- Gives a profile rail a straight, flat bed on a long welded beam of a gantry robot.
- Datum: the rail's centreline. The rail is 23 wide and 3,720 long, with M6 screws every 60, the first 30 from each end. The screws reach 7 below the rail's underside.
- Beam: steel square tube with an 8 mm wall. Its flat face ends 13 outboard of the datum; a gear rack's support begins 30 inboard.
- Guide blocks overhang the rail by 12.5 on each side, 5.5 above its underside.
- Each block presses with up to 6 kN, pulls up with 4 kN and pushes sideways with up to 2 kN.
- The beam is not straight as delivered, and welding bends it further.
- Dry indoor hall. 200 a year.

The bed has to be true after welding, so it is machined last. I saw it from 12 mm S235 flat bar, 28 wide, weld it to the beam, stress-relieve both, straighten them to within 1.5 mm over the whole length, then mill and grind the bed to 7.5 mm. That takes 4.5 mm off the bed but only 1.5 mm off the top of the shoulder, so 1.5 mm is all the distortion that the bar can absorb with the shoulder still at full height. The remaining thickness holds the full 7 mm of each M6 screw in machined steel.

A shoulder 5 wide and 3 high runs along the inboard side. The rail is clamped against it, so its straightness comes from the mill and not from the fitter. The shoulder stays 2.5 mm below the passing blocks. A relief 3 wide and 0.5 deep at its root lets the rail's corner seat fully. The outboard edge ends flush with the rail, leaving 1.5 mm of flat wall beyond it. The 62 threads lie 11.5 from the shoulder, on the rail's centreline.

The part in FreeCAD (millimetres):

```python
"""X rail seat."""

import FreeCAD as App
import Part
from FreeCAD import Vector

SEAT_STOCK = 4.5  # is machined off the bed once the beam with its seat is stress-relieved and straightened
SEAT = 12 - SEAT_STOCK
SEAT_W = 28
LEDGE_W, LEDGE_H, LEDGE_RELIEF = 5, 3, (3, 0.5)  # the datum shoulder along each seat, and the width and depth of the relief at its root
RAIL_W = 23
RAIL_PITCH = 60
X_RAIL_L = 3720


def rail_holes(length):
    count = int((length - 16) // RAIL_PITCH) + 1
    return [(k - (count - 1) / 2) * RAIL_PITCH for k in range(count)]


def drilled(d, depth, top):
    return Part.makeCylinder(d / 2, depth, top - Vector(0, 0, depth))


def seat_bar(length, height):
    """From x = 0, with the beam's face at z = 0 and y outboard; the rail lies against the shoulder's face y = 0, so its centreline is at y = 11.5."""
    relief_w, relief_d = LEDGE_RELIEF
    section = [
        (-LEDGE_W, 0),
        (SEAT_W - LEDGE_W, 0),
        (SEAT_W - LEDGE_W, height),
        (relief_w, height),
        (relief_w, height - relief_d),
        (0, height - relief_d),
        (0, height + LEDGE_H),
        (-LEDGE_W, height + LEDGE_H),
    ]
    outline = Part.makePolygon([Vector(0, y, z) for y, z in section + section[:1]])
    return Part.Face(outline).extrude(Vector(length, 0, 0))


length = X_RAIL_L
height = SEAT

seat = seat_bar(length, height)
holes = [drilled(6, height, Vector(length / 2 + x, RAIL_W / 2, height)) for x in rail_holes(length)]

result = seat.cut(holes)
Part.show(result)
```
